- Two lifting chains of a stacker end at this part, which passes their pull into a cross tie of the fixed mast.
- Datum: the tie's flat inner face and the truck's centreline. The tie is 75 mm high and flat for 318 mm to each side.
- Each chain has an M16 threaded anchor, upright, 16.5 mm from the face and 185 mm either side of centre. It pulls upward with up to 10 kN when the lift stalls.
- A 16 mm sleeve slides upright on the same line, 95 mm to the far side, and needs at least 15 mm of guidance.
- A draw-wire encoder stands on top. Its two M6 screws are 22.5 mm from the face, 15 and 105 mm to the near side, and reach 12 mm down.
- The moving carriage passes 110 mm from the face.
- 200 a year.

A chain pulls 16.5 mm away from the weld, so it tries to roll the bar off the tie: 10 kN × 16.5 mm = 165 N m. If only 50 mm of length works at each anchor, a 20 mm thick bar sees 165,000 / 3,333 = 50 MPa. S355 flat bar takes that with room for weld effects.

The 20 mm also guides the sliding sleeve and gives the encoder's M6 screws their depth.

At 45 mm wide, the bar carries the anchor nuts and the encoder, and stays well short of the carriage. It is 637 mm long, the tie's flat length, so it does not ride up on the bends.

It is sawn from flat bar and drilled. Three 17 mm holes take both anchors and the sleeve. The two M6 holes are tapped after welding, so heat and spatter do not spoil them.

The model, in CadQuery:

```python
"""Anchor bar.

x runs from the tie toward the carriage, and the tie's inner face lies at x = -378.47.
y runs from the truck's centreline to the far side, z up from the bar's underside.
"""

import cadquery as cq

T_DECK = 9.53
CLEAR = {3: 3.4, 5: 5.5, 6: 6.6, 8: 9, 10: 11, 12: 13.5, 16: 17}  # clearance holes
SIDES = (-1, 1)  # near, far
OUTER_Y = 344
HEAD_BACK = -344
TIE_BACK = -388
TIE_BEND = 16
BAR_W, BAR_T = 45, 20
PULLEY_X = -306
CHAIN_Y = 185
SHEAVE_Y = 95
CHAIN_R = 56
TENSION_SLEEVE = (16, 20)
STUD_REACH, WIRE_PITCH = 12, 90
WIRE_AT, WIRE_CASE = (HEAD_BACK - STUD_REACH, -60), (42, 66, 62, 0)


def wire_screws(outlet, case):
    return [(outlet[0] - case[3], outlet[1] + s * WIRE_PITCH / 2) for s in SIDES]


back = TIE_BACK + T_DECK
half = OUTER_Y - T_DECK - TIE_BEND
chain_x = PULLEY_X - CHAIN_R

bar = (
    cq.Workplane("XY")
    .box(BAR_W, 2 * half, BAR_T, centered=(False, True, False))
    .translate((back, 0, 0))
    .faces(">Z")
    .workplane(origin=(0, 0, 0))
    .pushPoints([(chain_x, s * CHAIN_Y) for s in SIDES])
    .hole(CLEAR[16])
    .faces(">Z")
    .workplane(origin=(0, 0, 0))
    .pushPoints([(chain_x, SHEAVE_Y)])
    .hole(CLEAR[TENSION_SLEEVE[0]])
    .faces(">Z")
    .workplane(origin=(0, 0, 0))
    .pushPoints(wire_screws(WIRE_AT, WIRE_CASE))
    .hole(6)
)

result = bar
```
